Two tension springs help to carry a robot's lower arm. As the arm leans, each spring swings about the pins at its ends, and a plain hook would saw into its pin. A roller between hook and pin prevents that.

Required:

- Hook: round wire of 6 mm, bent to 36 mm inside; it must stay centred and not climb off.
- Pull: up to 570 N.
- Swing: up to 89° each way, slowly, two shifts a day.
- Bush, pressed into the roller: 16 mm inside, 18 mm outside, 12 mm long.
- The pin's shoulders leave 12.4 mm for the roller, centred on the spring's line.
- Open to workshop dust and damp.
- Four in each robot, 2,000 a year.

All sliding should happen in the bush, so the hook must lie still on the roller. A round groove of 4 mm radius holds the 6 mm wire in its middle. The root is 24 mm across. To reach it the 36 mm hook must pass the 30 mm rims, and it drops over them with 6 mm to spare.

The root leaves a 3 mm wall over the 18 mm bore, enough to keep the pressed bush round. The rims rise to 30 mm, 3 mm above the root on each side, which is half the wire's thickness and keeps the hook from climbing out.

The roller is 12 mm wide, as long as the bush, and has 0.2 mm of room at each side. The bush then carries 570 / (16 × 12) = 3 MPa.

C45 resists the wire's pressure better than aluminium or plastic. The roller is turned from bar, groove included, and zinc plated against damp.

The part in FreeCAD (millimetres):

```python
"""Spring roller."""

import FreeCAD as App
import Part
from FreeCAD import Vector

EDGE = 0.5
ROLLER_ROOT = 24
ROLLER_GROOVE = 8
ROLLER_HALF = 6

base = Vector(0, 0, -ROLLER_HALF)
outer = Part.makeCylinder(30 / 2, 2 * ROLLER_HALF, base)
bore = Part.makeCylinder(18 / 2, 2 * ROLLER_HALF, base)
roller = outer.cut(bore)

rims = [e for e in roller.Edges if isinstance(e.Curve, Part.Circle)]
roller = roller.makeChamfer(EDGE, rims)

groove = Part.makeTorus((ROLLER_ROOT + ROLLER_GROOVE) / 2, ROLLER_GROOVE / 2)

result = roller.cut(groove)
Part.show(result)
```
